- One half of a closed loop handle, without a switch, for one hand on a garden tiller. The other half closes on z = 0 and is drawn to match.
- Datum: axis of the handle tube; x rearward, y up along the tube, z away from the joint.
- The tube is 20 mm round, enters from below and ends at y = −58. It has 7.8 mm holes along z at y = −78 and −108.
- The hand, often gloved and 85 mm across the knuckles, holds a bar that runs rearward at about y = 66.
- It pulls 100 N along y and pushes 50 N rearward, 85 mm behind the tube.
- The grip must not turn or slide on the tube.
- Rain, sun, sweat, drops on paving.
- 50,000 a year.

A hollow moulded shell is light, warm to the touch and cheap at this volume. I use PP with a 2.2 mm wall, 18 mm deep, so the closed grip is 36 mm thick, and round its outer edges generously for the palm. The opening leaves about 90 mm of bar for a gloved hand.

The pull has to reach the tube. Two of the six screw bosses, 7.2 mm across at the joint, pass through the tube's holes, so the grip can neither slide off nor turn round even if a screw loosens. These two taper by 2.2° to each side and are about 7.9 mm across where they enter the 7.8 mm holes, so their own screws wedge them tight; the steel edge bites less than 0.1 mm into the PP. With the 0.6° of the other four they would have 0.2 mm of play to each side, and as the 20.2 mm bore does not pinch the tube, the grip would rock 1.3° each way, or 2 mm at the hand. The other half's two bosses need the same 2.2° taper, which I ask of its designer. The 100 N pull, 85 mm off the axis, makes 8.5 Nm; two ribs cradle the tube to help take it.

All six bosses have 2.6 mm pilot holes for 3.5 mm tapping screws that come from the other half. A tongue 1 mm thick and 2 mm high runs round the rim and laps into the other half, which keeps rain out and lines up the seam. Outer walls have 1.5° of draft.

The model, in FreeCAD:

```python
"""Plain grip outer."""

from math import cos, radians, tan
import FreeCAD as App
import Part
from FreeCAD import Vector

TUBE_D = 20
GRIP_HALF, GRIP_WALL, GRIP_MOUTH, GRIP_FOOT, GRIP_REAR, TUBE_END = 18, 2.2, -163, -134, 175, -58
GRIP_OUTLINE = [(-17, GRIP_FOOT, 15), (45, GRIP_FOOT, 15), (45, -106, 12), (GRIP_REAR, -24, 35), (GRIP_REAR, 92, 35), (45, 80, 45), (-17, 8, 60)]
GRIP_OPENING = [(42, -77, 10), (149, -10, 14), (149, 56.5, 14), (58, 47, 14), (42, 25, 16)]
PIVOT = (42, 48)
GRIP_COLLAR = (-14.6, GRIP_MOUTH, 14.6, GRIP_FOOT + 14)
TONGUE, TONGUE_H = (1.15, 2.15), 2  # from the outside; it lies in a rebate of the other shell and keeps rain out of the seam
RETAINER_AT = (105, -53)
TUBE_SCREWS = [(0, -78), (0, -108)]
TUBE_TAPER = 2.2  # wedges these two bosses in the tube's 7.8 holes, so the grip can't rock
GRIP_SCREWS = [*TUBE_SCREWS, PIVOT, (154, 68), (153, -16), RETAINER_AT]


def slope(angle):
    return tan(radians(angle))


def rounded(corners, inset=0, z=0):
    """A wire through anticlockwise corners (x, y, radius) at height z, drawn in by inset."""
    points, arcs = [Vector(x, y, z) for x, y, _ in corners], []
    for k, (here, (_, _, r)) in enumerate(zip(points, corners)):
        come, go = (here - points[k - 1]).normalize(), (points[(k + 1) % len(points)] - here).normalize()
        half, hand = come.getAngle(go) / 2, 1 if come.cross(go).z > 0 else -1
        inward, r = (go - come).normalize(), r and max(r - hand * inset, 0.3)
        here = here + inward * (hand * inset / cos(half))
        arcs.append((r, here - come * (r * tan(half)), here + inward * (r * (1 / cos(half) - 1)), here + go * (r * tan(half))))
    edges = []
    for (r, start, middle, end), following in zip(arcs, arcs[1:] + arcs[:1]):
        if r:
            edges.append(Part.Arc(start, middle, end).toShape())
        edges.append(Part.LineSegment(end, following[1]).toShape())
    return Part.Wire(edges)


def oblong(x0, y0, x1, y1, r=0):
    return [(x0, y0, r), (x1, y0, r), (x1, y1, r), (x0, y1, r)]


def drafted(corners, z0, z1, draft=1, inset=0):
    """An extrusion from z0 that narrows toward z1."""
    wires = [rounded(corners, inset, z0), rounded(corners, inset + abs(z1 - z0) * slope(draft), z1)]
    return Part.makeLoft(wires, True, True)


def post(at, d, z0, z1, draft=1):
    """A boss or core pin, d across at z1, that widens toward z0."""
    height = abs(z1 - z0)
    return Part.makeCone(d / 2, d / 2 + height * slope(draft), height, Vector(*at, z1), Vector(0, 0, z0 - z1))


def top_face(shape):
    return max(shape.Faces, key=lambda face: face.CenterOfMass.z)


def grip_body(inset):
    """Half a loop grip above z = 0, drawn in by inset."""
    low = -1 if inset else 0
    body = drafted(GRIP_OUTLINE, low, GRIP_HALF - inset, 1.5, inset).cut(
        drafted(GRIP_OPENING, low, GRIP_HALF - inset, -1.5, -inset)
    )
    body = body.makeFillet(14 - inset, top_face(body).OuterWire.Edges)
    opening = min(top_face(body).Wires, key=lambda wire: wire.Length)
    body = body.makeFillet(10 - inset, opening.Edges)
    collar = drafted(oblong(*GRIP_COLLAR), low, 15 - inset, 1.5, inset)
    # the two long edges on top
    edges = [e for e in collar.Edges if e.CenterOfMass.z > 14.9 - inset and abs(e.CenterOfMass.x) > 1]
    collar = collar.makeFillet(13 - inset, edges)
    return body.fuse(collar).removeSplitter()


def seam(inset):
    """The grip's outline below z = 0, drawn in by inset, as high as the tongue."""
    outline, opening, collar = [
        Part.Face(rounded(corners, by, -TONGUE_H)).extrude(Vector(0, 0, TONGUE_H))
        for corners, by in ((GRIP_OUTLINE, inset), (GRIP_OPENING, -inset), (oblong(*GRIP_COLLAR), inset))
    ]
    return outline.cut(opening).fuse(collar).removeSplitter()


def tongue():
    """It breaks off where something passes through the seam."""
    width = TUBE_D + 0.6
    mouth = Part.makeBox(width, 10, 10, Vector(-width / 2, GRIP_MOUTH - 5, -5))
    return seam(TONGUE[0]).cut(seam(TONGUE[1])).cut(mouth)


def grip_shell():
    """A shell above z = 0."""
    floor = GRIP_HALF - GRIP_WALL
    room = grip_body(GRIP_WALL)
    for y in (TUBE_END - 8, GRIP_FOOT + 14):  # cradles for the tube
        room = room.cut(drafted(oblong(-20, y - 0.95, 14, y + 0.95), GRIP_HALF, 0, 0.6))

    tube = Part.makeCylinder(
        (TUBE_D + 0.2) / 2, TUBE_END - GRIP_MOUTH + 2, Vector(0, TUBE_END + 1, 0), Vector(0, -1, 0)
    )
    room = room.fuse(tube)
    for at in GRIP_SCREWS:  # the bosses go through the tube
        room = room.cut(post(at, 7.2, GRIP_HALF, 0, TUBE_TAPER if at in TUBE_SCREWS else 0.6)).cut(post(at, 9, GRIP_HALF, 10.3))

    shell = grip_body(0).cut(room)
    for at in GRIP_SCREWS:
        shell = shell.cut(post(at, 2.6, 0, floor - 1, 0.6))
    return shell.fuse(tongue()).removeSplitter()


result = grip_shell()
Part.show(result)
```
